- Two of these, side by side, make the nose of a small wooden Moai figure that pupils build without glue.
- They sit in one upright slot in the face plate, which is 2.5 mm thick. The slot is 15.9 mm high and 4.9 mm wide. Its centre is the datum.
- The forehead's lower edge lies 15.1 mm above the datum and covers the first 2 mm in front of the face plate. The two plates are brought together after the nose is in.
- The lips begin 17.5 mm below the datum.
- The head is hollow for at least 10 mm behind the face plate.
- Load: only fingers that touch or pull the nose. It must not come out forwards.
- Indoor use; 400 a year.

A finger pulls a nose forwards, and friction in the slot would be all that held a plain tab. This one hooks behind the face plate instead.

It is laser-cut from 2.5 mm linden plywood, so that two together fill the 4.9 mm slot with a 0.1 mm squeeze. The hooked part is 15.5 mm high and passes through the 15.9 mm slot. The nose then drops, and 3 mm of hook lies behind the plate below the slot. The throat is 2.45 mm for a 2.5 mm plate, so it grips.

To come out, the nose must rise 3 mm again. Its top is 13 mm above the datum and the forehead's edge 15.1 mm, which allows only about 2 mm. The forehead therefore locks it.

In front, the profile slopes from 3 mm proud at the bridge to 9.5 mm at the tip.

CAD program (OpenSCAD, mm):

```openscad
// Nose, in side view: x runs rearward from the middle of the face plate's thickness, y upward from 4 mm below the datum.

$fn = 96;

PLY = 2.5;  // linden (shina) craft plywood, a special order; set it to each batch of sheet
GRIP = 0.1;  // a slot is this much smaller than its tab
PLAY = 0.25;
LEAD_IN = 0.3;  // corner radius of a tab
NOSE_BOTTOM = -7.5;
NOSE_TOP = 17;
NOSE_TIP = 9.5;
NOSE_BRIDGE = 3;
NOSE_SLOT = 16;
NOSE_SLOT_AT = 4;
NOSE_HOOK = 3;

function xy(p) = [p[0], p[1]];
function unit(v) = v / norm(v);

// Points of the arc that rounds an outer corner, going counterclockwise
function arc(corner, u, v, radius) =
    let (
        half = acos(u * v) / 2,
        centre = corner + unit(u + v) * radius / sin(half),
        start = atan2(-u[1], -u[0]) - 90,
        turn = 180 - 2 * half,
        steps = ceil($fn / 4)
    )
    [for (i = [0 : steps])
        let (a = start + turn * i / steps)
        centre + radius * [cos(a), sin(a)]];

// A face through the corners, rounded where they give a radius.
module outline(corners) {
    n = len(corners);
    polygon([
        for (i = [0 : n - 1])
            let (
                corner = xy(corners[i]),
                before = xy(corners[(i + n - 1) % n]),
                after = xy(corners[(i + 1) % n])
            )
            each len(corners[i]) == 3
                ? arc(corner, unit(before - corner), unit(after - corner), corners[i][2])
                : [corner]
    ]);
}

// It hooks down behind the face plate, and the forehead keeps it from sliding up again
t = PLY / 2;
low = NOSE_SLOT_AT - (NOSE_SLOT - GRIP) / 2;
tip = low - NOSE_HOOK;
high = low + NOSE_SLOT - NOSE_HOOK - 2 * PLAY;
behind = t - GRIP / 2;
tenon = [
    [-t, low],
    [behind, low],
    [behind, tip, LEAD_IN],
    [behind + NOSE_HOOK, tip, 1],
    [behind + NOSE_HOOK, high, 1],
    [-t, high]
];

module nose() {
    linear_extrude(height = PLY, center = true)
        outline(concat(
            [[-t - NOSE_TIP, NOSE_BOTTOM, 0.5], [-t, NOSE_BOTTOM]],
            tenon,
            [[-t, NOSE_TOP], [-t - NOSE_BRIDGE, NOSE_TOP, 0.5]]
        ));
}

nose();
```
